A wire guard turns with a cross shaft, and a hub at each end of the shaft joins the two. Please design that hub.

Datum: the shaft's axis, in the plane of the guard's side frame. The shaft is 9.95 mm in diameter, ends 7.5 mm outside this plane, and has a 4 mm cross hole in the plane, upright when the guard is shut. The frame's top wire, 5 mm thick and of stainless steel 304, runs square to the shaft with its middle 15 mm below the axis. A fixed bush flange lies 8 mm inward of the plane, and the hub must not rub on it.

The guard must not slip round the shaft, since its position works the safety switches. Lifting it takes 10.3 Nm against a brake, and one hub may carry it all. It is wiped wet over dough. 600 a year.

Slip is the danger here, so I don't trust friction. A dog-point screw passes through the hub and its 4 mm point enters the shaft's cross hole. If one hub carries everything, the point takes 10.3 / 0.005 = 2.1 kN, about 170 MPa in shear, which a stainless screw can carry.

The hub is a plain turned ring in 304, which can be TIG welded to the guard's stainless wire and polished with it. With a 25 mm outside diameter its underside just touches the frame's wire, so no bracket is needed. That also gives a 7.5 mm wall, long enough to bury the M6 thread of the screw. The ring is 15 mm long, flush with the shaft's end outside and 0.5 mm clear of the bush flange inside. The bore is 10 mm, and the M6 hole goes through one wall at mid-length.

CAD program (CadQuery, mm):

```python
"""Guard hub.

z runs along the shaft's axis from one end face, so the plane of the guard's side frame is at z = 7.5.
+x points up when the guard is shut.
"""

import cadquery as cq

HUB_D = 25
HUB_L = 15


def cross_hole(d, z, length):
    """A hole square to the z axis, from the axis out along +x."""
    return cq.Workplane("YZ", origin=(0, 0, z)).circle(d / 2).extrude(length)


def make_ring(bore, outside, length, edge=0):
    ring = cq.Workplane("XY").circle(outside / 2).circle(bore / 2).extrude(length)
    if edge:
        ring = ring.edges("%CIRCLE").chamfer(edge)
    return ring


hub = make_ring(10, HUB_D, HUB_L, 0.5).cut(cross_hole(6, HUB_L / 2, HUB_D))

result = hub
```
